A cable reel hangs under the steel deck of a rail cart, between two upright plates. Each plate is part of the welded frame, and also stiffens the deck above it.

Datum: the reel's axis, 395 mm under the deck.
- Cross members stand 240 mm each side of the axis, along the track.
- The reel's side plate bolts on with two M16, 240 mm apart and 205 mm above the axis.
- A spring housing of 160 mm radius round the axis sits partly in the bracket's plane. It must come off downward and sideways with the reel in place.
- The reel weighs about 130 kg, shared by two brackets. The cable pulls with up to 172 N.
- A die's foot, 150 mm long with 39 kN on it, may stand on the deck right over the bracket.

Painted after welding. Yearly need: 120.

The reel itself is light; the die's foot decides the section. I treat the bracket as a deep rib across the 480 mm between the cross members, welded to both and to the deck.

A plate of S235, 20 mm thick and 220 mm deep, has a modulus of 20 x 220² / 6 = 161,000 mm³. The foot bends it with 39 kN x (480/4 - 150/8) mm = 3.9 kN m, or 24 MPa.

The depth also settles the clearance. The lower edge ends 175 mm above the reel's axis, 15 mm outside the spring housing, so the housing can be drawn off beneath it.

The two 17.5 mm holes lie 30 mm above that edge, which leaves 21 mm of steel under each. The plate is a plain rectangle with two holes, so laser cutting finishes it in one step.

The model, in CadQuery:

```python
"""Reel bracket."""

import cadquery as cq

THICK = 20
HEIGHT = 700  # deck over the rail top
TREAD_D, FLANGE_D = 500, 540
RAIL_Z = (FLANGE_D - TREAD_D) / 2
DECK_Z = RAIL_Z + HEIGHT
UNDER = DECK_Z - THICK
CLEAR = {4: 4.5, 5: 5.5, 6: 6.6, 8: 9, 10: 11, 12: 13.5, 16: 17.5, 24: 25}  # clearance holes by thread
BAY = 630
CROSS = (150, 250, 14, 28)  # hollow sections: width, depth, wall, corner
BAY_L = BAY - CROSS[0]
REEL_Z = 305
BRACKET_BOLTS, BRACKET_UP, BRACKET_DEPTH = 240, 205, 220
BRACKET_HOLES = [(BRACKET_BOLTS / 2, BRACKET_UP), (-BRACKET_BOLTS / 2, BRACKET_UP)]

plate = (
    cq.Workplane("XY")
    .moveTo(0, UNDER - REEL_Z - BRACKET_DEPTH / 2)
    .rect(BAY_L, BRACKET_DEPTH)
    .pushPoints(BRACKET_HOLES)
    .circle(CLEAR[16] / 2)
    .extrude(THICK)
)

result = plate
```
